Bearing play on a lathe spindle is taken up by this nut. It runs on an M45 x 1.5 thread and pushes the 45 mm bore inner ring of a tapered roller bearing along the shaft. Measured from that ring's face, a fixed cover with a 60.5 mm bore surrounds the nut from 1 to 10 mm, and the gap between them is the grease seal. The pulley begins at 18 mm and must not touch the nut.

The owner turns it with a hook spanner once the pulley is off. The setting is kept by an M5 x 5 set screw pressing a brass pad, 4 mm across and 2.5 thick, on the shaft's thread; a key must reach it past the cover. Speed is up to 2,600 rpm, in a dusty workshop. 600 a year.

A tilted face would load the bearing on one side, so thread and bearing face are turned in one chucking, from C45 steel that is then blackened.

The outside is 60 mm, leaving 0.25 mm all round inside the cover. That diameter also suits the lock: pad and screw together are 7.5 mm long, exactly the distance from thread to rim, so nothing stands out while turning. The radial M5 hole is centred 12.5 mm from the bearing face, where it just clears the cover.

At 17 mm long, the nut stops 1 mm short of the pulley. Four slots for the hook spanner, 6 mm wide and 2.5 mm deep, occupy only the last 6.5 mm, so the sealing surface inside the cover stays unbroken. The screw hole sits midway between two slots.

CAD program (CadQuery, mm):

```python
"""Adjusting nut. Bears on the rear cone and preloads the bearings; a set screw on a brass pad locks it."""

import math

import cadquery as cq

COLLAR_D = 60
NUT_THREAD = 45
NUT_D = COLLAR_D
NUT_T = 17
HOOK_SLOTS, HOOK_W, HOOK_L, HOOK_DEPTH, HOOK_CORNER = 4, 6, 6.5, 2.5, 1.6  # for a hook spanner
LOCK_THREAD = 5
NUT_LOCK_ANGLE = 225
NUT_LOCK_Z = 12.5
EDGE = 0.5


def radial(angle, radius, z):
    """A place on a round piece, with its z pointing away from the axis."""
    x, y = math.cos(math.radians(angle)), math.sin(math.radians(angle))
    return cq.Plane(origin=(radius * x, radius * y, z), xDir=(0, 0, -1), normal=(x, y, 0))


nut = (
    cq.Workplane("XY")
    .circle(NUT_D / 2)
    .extrude(NUT_T)
    .edges("%CIRCLE")
    .chamfer(EDGE)
    .faces(">Z")
    .workplane()
    .hole(NUT_THREAD)
)

hook_slots = (
    cq.Workplane("XY", origin=(0, 0, NUT_T - HOOK_L))
    .polarArray(NUT_D / 2, 0, 360, HOOK_SLOTS)
    .box(2 * HOOK_DEPTH, HOOK_W, HOOK_L, centered=(True, True, False))
    .edges("|Z")
    .fillet(HOOK_CORNER)
)

lock_hole = (
    cq.Workplane(radial(NUT_LOCK_ANGLE, NUT_D / 2, NUT_LOCK_Z))
    .circle(LOCK_THREAD / 2)
    .extrude(NUT_D / 2, both=True)
)

result = nut.cut(hook_slots).cut(lock_hole)
```
